A 14 mm wide camera hangs between two upright cheeks in the nose of a small quadcopter, held by one M2 screw on each side; this part is a cheek, used on either side. It stands between a floor and a roof, each 1.5 mm thick and held 20 mm apart by screwed spacers. Each has a round-ended slot for it, 5.5 x 1.6 mm. From the slot's middle, hexagon spacers stand 7.8 mm ahead and 12.9 mm behind, and their corners reach 2.3 mm towards the part. The pilot sets the tilt by hand and wants a choice of two camera heights and a little travel fore and aft. It must not rattle, and no screws of its own are wanted. Make 1,000 a year.

With no screws allowed, the roof has to clamp the cheek. Routed from 1.5 mm phenolic laminate, the plate is 20.1 mm tall against the 20 mm gap, so tightening the roof bends it slightly over the plate's crowned upper edge. The edge falls 0.2 mm to each end, which puts the pressure near the middle and not on a corner.

Tabs 4.46 mm long enter both slots, and their corners seat in the round ends. Round reliefs beside each tab let the edges sit flat, and need a cutter of 1.5 mm or less.

Two level slots, 2.2 mm wide, lie 8.2 and 12.1 mm up. They give the camera screw 2.8 and 4.3 mm of travel, and its friction holds the tilt. The plate is 15.9 mm long to pass between the spacers, and a notch in the rear edge saves weight.

The model, in CadQuery:

```python
"""Camera plate, drawn flat: x runs to the rear from the middle of its tabs, y up from its lower edge."""

import math
import cadquery as cq

MAIN_T = 1.5
TOP_T = 1.5
CAMERA_T = 1.5
SCREW_HOLE = 2.2
POST_L = 20.0
TAB_SLOT_L, TAB_SLOT_W = 5.5, CAMERA_T + 0.1
TAB_L = TAB_SLOT_L - TAB_SLOT_W + math.sqrt(TAB_SLOT_W ** 2 - CAMERA_T ** 2)  # its four corners seat in the slot's round ends
TAB_R, TAB_RELIEF = 0.3, 1.5
CAMERA_NIP, CROWN_AT, CROWN_FALL = 0.1, 4.2, 0.2
CAMERA_H = POST_L + CAMERA_NIP
CAMERA_FRONT, CAMERA_REAR = -5.4, 10.5
CAMERA_WAIST, CAMERA_LEG, CAMERA_SLOPE = 7.5, 3.9, 3.0  # the notch in its rear edge
CAMERA_OUTLINE = [(CAMERA_FRONT, 0, 0.5), (CAMERA_REAR, 0, 0.5), (CAMERA_REAR, CAMERA_LEG, 1), (CAMERA_WAIST, CAMERA_LEG + CAMERA_SLOPE, 2),
                  (CAMERA_WAIST, CAMERA_H - CAMERA_LEG - CAMERA_SLOPE, 2), (CAMERA_REAR, CAMERA_H - CAMERA_LEG, 1),
                  (CAMERA_REAR, CAMERA_H - CROWN_FALL, 0.5), (CROWN_AT, CAMERA_H, 10), (CAMERA_FRONT, CAMERA_H - CROWN_FALL, 0.5)]
CAMERA_SLOT_FROM = -2.6  # two slots for the camera's M2 side screws
CAMERA_SLOTS = [(8.2, 4.8), (12.1, 6.3)]  # height, length


def rounded(corners):
    """The face inside a list of corners, each rounded to its radius."""
    points = [corner[:2] for corner in corners]
    sketch = cq.Sketch().polygon(points + points[:1])
    for x, y, radius in corners:
        sketch = sketch.reset().vertices(cq.selectors.NearestToPointSelector((x, y, 0))).fillet(radius)
    return sketch.reset()


middle = cq.Workplane("XY", origin=(0, CAMERA_H / 2, 0))
tabs = (
    middle.box(TAB_L, MAIN_T + POST_L + TOP_T, CAMERA_T, centered=(True, True, False))
    .edges("|Z")
    .fillet(TAB_R)
)
reliefs = (
    middle.rarray(TAB_L + TAB_RELIEF, CAMERA_H - CROWN_FALL, 2, 2)
    .circle(TAB_RELIEF / 2)
    .extrude(CAMERA_T)
)

plate = (
    cq.Workplane("XY")
    .placeSketch(rounded(CAMERA_OUTLINE))
    .extrude(CAMERA_T)
    .union(tabs)
    .cut(reliefs)
)
for height, length in CAMERA_SLOTS:
    plate = plate.cut(
        cq.Workplane("XY")
        .center(CAMERA_SLOT_FROM + length / 2, height)
        .slot2D(length, SCREW_HOLE)
        .extrude(CAMERA_T)
    )

result = plate
```
